Between the front and rear skins of a delivery robot, each flank needs a removable cover that frames a dark panel. Lengths are from the cover's middle, widths from the robot's centreline, heights from the ground.

- The neighbouring skins leave a gap of 376. Their faces are 312 out at a height of 81, lean inwards by 2 degrees and end in a rounded top edge at 225.
- Two frame tabs with M4 threads: 292 out, 140 to each side of the middle, tops at 222.
- Panel: acrylic, 366 × 114 × 2, bonded from inside; 350 × 100 of it shows, centred at 149.
- Bumper top at 80.
- Knocks from trolleys, daily wet wiping.

The yearly need is 600, and both flanks should take the same part.

Unlike a corner, a flank curves in one direction only. So flat 3 mm ABS is enough: a router cuts the outline, window and holes, and one hot bend makes the top lip. A laser would melt the edges and give off hydrogen cyanide. No forming mould is needed.

At 374 long it leaves 1 mm to each neighbour. The face leans by the same 2 degrees and ends in a bend of 6 mm outside radius, so the line runs through. The lip reaches 23 inwards and rests on both tabs; its 5.5 holes leave room to even out the gaps.

The window is 350 × 100 with corners of 3. It leaves 12 at each end, 18 below and 26 above, and the panel laps behind it by 8 and 7, which is the land for the bond. The holes lie symmetrically, so the cover fits either flank.

CAD program (CadQuery, mm):

```python
"""Side cover. The origin is the middle of the outer face's lower edge, 312 out from the robot's centreline and 81 above the ground; x points outwards, z up.
COVER_R, LIP_R and SCREW_R count from a line 220 out."""

import math
import cadquery as cq

CLEAR = {3: 3.4, 4: 4.5, 5: 5.5, 6: 6.6, 8: 9}
WALL, DRAFT, EDGE_R = 3, 2, 6  # the face leans by the draft of its formed neighbours
COVER_R, COVER_Z, COVER_TOP, LIP_R = 92, 81, 225, 64
SIDE_L = 374
SIDE_WINDOW = (350, 100)
SIDE_WINDOW_Z = 149
SCREW_R = 72  # line of the cover screws
SIDE_TAB_Y = 140
SIDES = (1, -1)


def tan(degrees):
    return math.tan(math.radians(degrees))


COVER_H = COVER_TOP - COVER_Z


def side_window_plane():
    rise = SIDE_WINDOW_Z - COVER_Z
    return cq.Plane((-rise * tan(DRAFT), 0, rise), (0, 1, 0), (1, 0, tan(DRAFT)))


lean = COVER_H * tan(DRAFT)
cos, sin = math.cos(math.radians(DRAFT)), math.sin(math.radians(DRAFT))
inner_z = COVER_H - WALL
inner_x = -inner_z * tan(DRAFT) - WALL / cos

# bent sheet: the leaning face and the lip along its top
cover = (
    cq.Workplane("XZ")
    .polyline([
        (0, 0),
        (-lean, COVER_H),
        (LIP_R - COVER_R, COVER_H),
        (LIP_R - COVER_R, inner_z),
        (inner_x, inner_z),
        (-WALL * cos, -WALL * sin),
    ])
    .close()
    .extrude(SIDE_L / 2, both=True)
)
cover = cover.edges(cq.selectors.NearestToPointSelector((-lean, 0, COVER_H))).fillet(EDGE_R)
cover = cover.edges(cq.selectors.NearestToPointSelector((inner_x, 0, inner_z))).fillet(EDGE_R - WALL)

# window, square to the leaning face
window = cq.Sketch().rect(*SIDE_WINDOW).vertices().fillet(3)
cover = cover.cut(cq.Workplane(side_window_plane()).placeSketch(window).extrude(2 * WALL, both=True))

# cover screws
result = (
    cover.faces(">Z")
    .workplane(origin=(0, 0, COVER_H))
    .pushPoints([(SCREW_R - COVER_R, s * SIDE_TAB_Y) for s in SIDES])
    .hole(CLEAR[5])
)
```
